A clear guard over a wafer aligner's table rests on two bars, one at each side, and wafers turn between them. Both bars are the same part. Datum: x from the chuck's axis, y from the bar's middle, z from the table's top.
- The guard's underside lies at z = 27. It has 3.4 mm holes at x = 110, y = ±38.
- The table has 3.4 mm through holes at x = 110, y = ±25.
- A 200 mm wafer, 0.725 mm thick, turns with its underside at z = 15. It may lie up to 8 mm off the chuck's axis, and the chuck travels from y = -12.5 to 17.5. The rim must never touch.
- The module may reach out to x = 113.
- Load: the guard and a resting hand, about 6 N.
- Clean air flows down past the bar.
- 600 bars are needed each year.

The rim of a wafer that lies 8 mm off reaches x = 108, yet the screws stand at x = 110. The bar must be thick enough for their threads and still let the rim pass.

It is milled from 6061 aluminium, 6 x 100 x 27 mm. The thickness leaves 1.5 mm on each side of an M3 thread and puts the inner face at x = 107. A groove in that face, 2.5 mm deep, moves it back to 109.5 at the wafer's height, 1.5 mm clear of the rim. Cutting the whole face back that far would open the threads, which reach in to x = 108.5.

The groove is 5 mm high and 70 mm long. With the chuck's travel, the rim can pass the bar's face as far as y = 32, and the groove keeps its full height to 32.5. The gap is least at the edge of the groove's end: with the chuck at y = 17.5 the rim passes it by 0.4 mm. The screws' play in the table's 3.4 mm holes can take most of that, so the bar must be held flush with the table's edge, at x = 113, while they are tightened. Pushed further out, it would pass the module's limit.

The M3 threads are 8 mm deep at the top and 9 mm at the foot, and end clear of the groove. The upright edges have 1 mm chamfers.

CAD program (OpenSCAD, mm):

```openscad
// Spacer bar. The origin is the middle of its foot: x = 0 here lies 110 from the chuck's axis.
// The wafer passes on its -x side.

$fn = 96;

eps = 0.01;
SIDES = [-1, 1];
SCREW = 3;
PITCH = 0.5;
THREAD_DEPTH = 8;  // of blind holes
BAR_T = 6;
BAR_L = 100;
BAR_H = 27;
BAR_CHAMFER = 1;
GUARD_SCREW_Y = 38;
BAR_SCREW_Y = 25;
BAR_THREAD_DEPTH = 9;
BAR_RELIEF = [70, 5, 2.5];  // length, height, depth: room for the rim of a 200 mm wafer that turns 8 off centre
LIFT_STROKE = 15;  // lifts the wafer's underside this high over the table; the middle of the groove lies there

// A hole down from the origin.
module drilled(d, depth) {
    translate([0, 0, -depth])
        cylinder(d = d, h = depth + eps);
}

// Blind thread, with the tap drill running on for two pitches.
module tapped(m, depth = THREAD_DEPTH) {
    drilled(m - PITCH, depth + 2 * PITCH);
    drilled(m, depth);
}

// Bar with chamfered upright edges.
module blank() {
    linear_extrude(BAR_H)
        hull() {
            square([BAR_T - 2 * BAR_CHAMFER, BAR_L], center = true);
            square([BAR_T, BAR_L - 2 * BAR_CHAMFER], center = true);
        }
}

// Slot with round ends in the -x face.
module relief() {
    hull()
        for (j = SIDES)
            translate([-BAR_T / 2 - eps, j * (BAR_RELIEF[0] - BAR_RELIEF[1]) / 2, LIFT_STROKE])
                rotate([0, 90, 0])
                    cylinder(d = BAR_RELIEF[1], h = BAR_RELIEF[2] + eps);
}

module bar() {
    difference() {
        blank();
        relief();
        for (j = SIDES) {
            translate([0, j * GUARD_SCREW_Y, BAR_H])
                tapped(SCREW);
            translate([0, j * BAR_SCREW_Y, 0])
                rotate([180, 0, 0])
                    tapped(SCREW, BAR_THREAD_DEPTH);
        }
    }
}

bar();
```
